Wearer-side plate of an exoskeleton's hip drive. Coordinates: (rearward, along the screw), mm from the hip pivot.

- Pivot: pressed bearing cup, 32 mm, at (0, 0).
- Drive frame: 6 mm pins (43, 144), (93.5, −11.5); M3 screws (31, 78), (31, 119), (98, 135), (98, 119), (98, 60), (98, 4).
- End block, joining the torso: 6 mm pins (112.4, 77.1), (157.5, 93.5), (124.4, 158.1); M6 screws (137.4, 99), (152.5, 104.5), (120.3, 146), (135.4, 151.4); M8 screw (136.4, 125.2).
- Finger guard: 3 mm screws (19.5, 53.5), (2.5, 32.5); peg (11, 43).
- Held by this plate, M3: angle sensor (23.7, 8), (15.6, 19.5); cable clip (52, 56).

A second plate lies 30 mm away, face to face. Roll and screw thrust put 5.1 kN on the cup, in plane. Indoors; 200 yearly.

All interfaces lie in one plane and so does the load, so a flat plate does the job. It is 7075-T6, 3.42 mm thick, cut by laser.

A laser edge is too rough for a pressed cup or a pin. Those six seats are therefore finished on the mill in one set-up, which also keeps their distances true. Each has a 0.3 mm lead-in from both sides. That leaves 2.8 mm of land in the cup's seat, where 5.1 kN gives 5,100 / (32 × 2.8) = 57 MPa.

The outline is a boot. Its toe has a 22 mm radius round the pivot, leaving about 6 mm of metal outside the cup. The leg of the boot runs on over drive frame and end block in one piece, so the load reaches the torso without a joint in the plate. The pins take the shear, and the screws have clearance holes. Sensor and clip get M3 threads in the plate itself, which saves nuts between the plates.

The part in FreeCAD (millimetres):

```python
"""Hip inner plate."""

import math
import FreeCAD as App
import Part
from FreeCAD import Vector

HIP_DRIVE_LEAN = 20
CLEAR = {3: 3.4, 6: 6.6, 8: 9}
SHEET_LEAD_IN = 0.3
FRAME_HALF = 15
FRAME_IN = 28
FRAME_OUT = 101
FRAME_TOP = 152
PLATE_SCREWS = [(31, 78), (31, 119), (98, 135), (98, 119), (98, 60), (98, 4)]
PLATE_DOWELS = [(43, 144), (93.5, -11.5)]
PLATE_PIN_D = 6
PLATE_T = 3.42
PLATE_FACE = FRAME_HALF + PLATE_T
CUP_D = 32
NOSE_R = 22
SENSOR_SCREWS = [(-7, 24), (7, 24)]
DRIVE = {"hip": {"sensor": 35}}
HIP_NOSE = [(FRAME_IN, 70, 30), (-41, -15.6, NOSE_R), (45, -29, 40)]
HIP_PLATE = [*HIP_NOSE, (FRAME_OUT, -29, 22), (FRAME_OUT, 64, 25), (169, 89, 8), (139, 172, 8), (112, 162, 6), (105, FRAME_TOP - 0.5, 3), (FRAME_IN, FRAME_TOP - 0.5)]
GUARD_SCREWS, GUARD_PEG = [(19.5, 53.5), (2.5, 32.5)], (11, 43)
BAR_SCREWS = [(y, z) for y in (163, 179) for z in (46, 96)]
WIDTH_SCREW = (171, 71)
BLOCK_PINS = [(132, 34), (180, 34), (171, 106)]
HIP_CLIP = (52, 56)  # on the inner hip plate
X = Vector(1, 0, 0)


def point(spot, level):
    return Vector(level, spot[0], spot[1])


def polar(radius, angle):
    return radius * math.cos(math.radians(angle)), radius * math.sin(math.radians(angle))


def sketch(corners, level=0):
    """The face inside an outline with rounded corners."""
    spots, arcs = [point(c, level) for c in corners], []
    for k, (here, corner) in enumerate(zip(spots, corners)):
        back = (spots[k - 1] - here).normalize()
        on = (spots[(k + 1) % len(spots)] - here).normalize()
        r, half = corner[2] if len(corner) > 2 else 0, back.getAngle(on) / 2
        if r:
            middle = (back + on).normalize()
            arcs.append((here + back * (r / math.tan(half)), here + middle * (r / math.sin(half) - r), here + on * (r / math.tan(half))))
        else:
            arcs.append((here,))
    edges = []
    for last, arc in zip([arcs[-1], *arcs], arcs):
        if (arc[0] - last[-1]).Length > 1e-6:
            edges.append(Part.LineSegment(last[-1], arc[0]).toShape())
        if len(arc) == 3:
            edges.append(Part.Arc(*arc).toShape())
    return Part.Face(Part.Wire(edges))


def drill(part, spots, d, start, end):
    return part.cut([Part.makeCylinder(d / 2, end - start, point(s, start), X) for s in spots])


def countersink(part, spots, d, face, depth):
    """A 90 degree cone, d across at the face; depth has the sign of the way in."""
    return part.cut([Part.makeCone(d / 2, d / 2 - abs(depth), abs(depth), point(s, face), X * depth) for s in spots])


def sheet_seat(part, spots, d, thick):
    """A fitted bore through a flat piece across X, with a lead-in from either side."""
    part = drill(part, spots, d, -thick, thick)
    for side in (-1, 1):
        part = countersink(part, spots, d + 2 * SHEET_LEAD_IN, side * thick / 2, -side * 2 * SHEET_LEAD_IN)
    return part


def sensor_place(joint):
    """On the inner plate: the middle over the pivot, y along the sensor's board, z toward the plate."""
    along = Vector(0, *polar(1, DRIVE[joint]["sensor"]))
    return App.Placement(X * -PLATE_FACE, App.Rotation(along.cross(X), along, X, "ZXY"))


def sensor_holes(joint):
    place = sensor_place(joint)
    return [tuple(place.multVec(Vector(a, b, 0)))[1:] for a, b in SENSOR_SCREWS]


def leaned(spots):
    lean = App.Rotation(X, HIP_DRIVE_LEAN)
    return [tuple(lean.multVec(point(s, 0)))[1:] for s in spots]


plate = sketch(HIP_PLATE, -PLATE_T / 2).extrude(X * PLATE_T)
plate = sheet_seat(plate, [(0, 0)], CUP_D, PLATE_T)
plate = sheet_seat(plate, [*PLATE_DOWELS, *leaned(BLOCK_PINS)], PLATE_PIN_D, PLATE_T)
for spots, d in [
    (PLATE_SCREWS, CLEAR[3]),
    (leaned(BAR_SCREWS), CLEAR[6]),
    (leaned([WIDTH_SCREW]), CLEAR[8]),
    ([*GUARD_SCREWS, GUARD_PEG], CLEAR[3]),
    (sensor_holes("hip"), 3),
    ([HIP_CLIP], 3),
]:
    plate = drill(plate, spots, d, -PLATE_T, PLATE_T)

result = plate
Part.show(result)
```
